- Upright guide and backbone of a syringe pump: a carriage runs along it, driven by a lead screw.
- Datum: middle of the rail's back.
- Carriage: 75 mm high, 60 mm stroke, with 3 mm stop pins at both ends. It runs on four wheels of 15.3 mm with 45° flanks, 30 mm in front of the back and 14.1 mm either side of the middle, pressed outward.
- Lead screw: 8 mm, on the middle line, 30 mm in front of the back, with a nut block 34 mm wide.
- End plates, 80 x 50 mm, close both ends and hold the screw's bearings.
- Above the carriage's highest place at least 100 mm stays free, so that a tube can bow.
- Axial force: 135 N at most.
- 20 a year, dry room.

The job needs facing V-grooves with the screw between them, and standard 40 x 80 C-beam has exactly that. Its channel is 40 mm wide and has a groove in each inner wall, 30 mm from the back, where the wheels run. Milling such a section for twenty pumps a year makes no sense, so I saw the 6063 extrusion to length.

Carriage, stroke, pins and the tube's bow add up to 75 + 60 + 6 + 100 = 241 mm. I take 250.

The end plates are screwed into the profile's own cores. At each end four of them are tapped M5, 12 mm deep: two near the back and two in the legs, so each plate is held on both sides of the screw. The lead screw pulls in line with the two in the legs, so at 135 N these take all of it, 67.5 N each, and the two near the back take none. That is still little for an M5 thread in aluminium.

The sawn profile is deburred and stays bare, which the dry room allows.

CAD program (CadQuery, mm):

```python
"""Rail."""

import cadquery as cq


def pair(x, y):
    return [(x, -y), (x, y)]


CELL, RAIL_W, RAIL_L, CORE_D = 20, 80, 250, 4.2  # C-beam 40 x 80
V_SLOT = [(4.6, 0), (3.15, 1.45), (3.15, 1.8), (5.5, 1.8), (5.5, 3.4), (2.8, 6.1)]  # half width, depth
RAIL_SCREWS = [*pair(10, 10), *pair(30, 30)]


def rail_body():
    """C-beam 40 x 80: fourteen V-slots, six cores and five hollows."""
    slots = [*[(0, y, 0) for y in (-30, -10, 10, 30)], *[(CELL, y, 180) for y in (-10, 10)]]
    for s in (-1, 1):
        slots += [(10, s * 40, -s * 90), (30, s * 40, -s * 90), (2 * CELL, s * 30, 180), (30, s * CELL, s * 90)]
    hollows = [*[(10, y, 90) for y in (-CELL, 0, CELL)], *[(x, y, 0) for x, y in pair(CELL, 30)]]

    body = (
        cq.Workplane("XY")
        .box(2 * CELL, RAIL_W, RAIL_L, centered=(False, True, False))
        .cut(cq.Workplane("XY", origin=(CELL, 0, 0)).box(2 * CELL, 2 * CELL, RAIL_L, centered=(False, True, False)))
        .edges("|Z")
        .edges("<X or >X")
        .fillet(1.5)
    )
    slot = (
        cq.Workplane("XY")
        .polyline([(d, -w) for w, d in V_SLOT] + [(d, w) for w, d in V_SLOT[::-1]])
        .close()
        .extrude(RAIL_L)
    )
    hollow = (
        cq.Workplane("XY")
        .polyline([(6.1, -2.8), (6.1, 2.8), (0.7, 8.2), (-0.7, 8.2), (-6.1, 2.8), (-6.1, -2.8), (-0.7, -8.2), (0.7, -8.2)])
        .close()
        .extrude(RAIL_L)
    )
    for cutter, places in ((slot, slots), (hollow, hollows)):
        for x, y, turn in places:
            body = body.cut(cutter.rotate((0, 0, 0), (0, 0, 1), turn).translate((x, y, 0)))

    cores = cq.Workplane("XY").pushPoints(RAIL_SCREWS + pair(10, 30)).circle(CORE_D / 2).extrude(RAIL_L)
    return body.cut(cores)


RAIL_THREAD = 12

threads = cq.Workplane("XY").pushPoints(RAIL_SCREWS).circle(5 / 2).extrude(RAIL_THREAD)

result = rail_body().cut(threads).cut(threads.translate((0, 0, RAIL_L - RAIL_THREAD)))
```
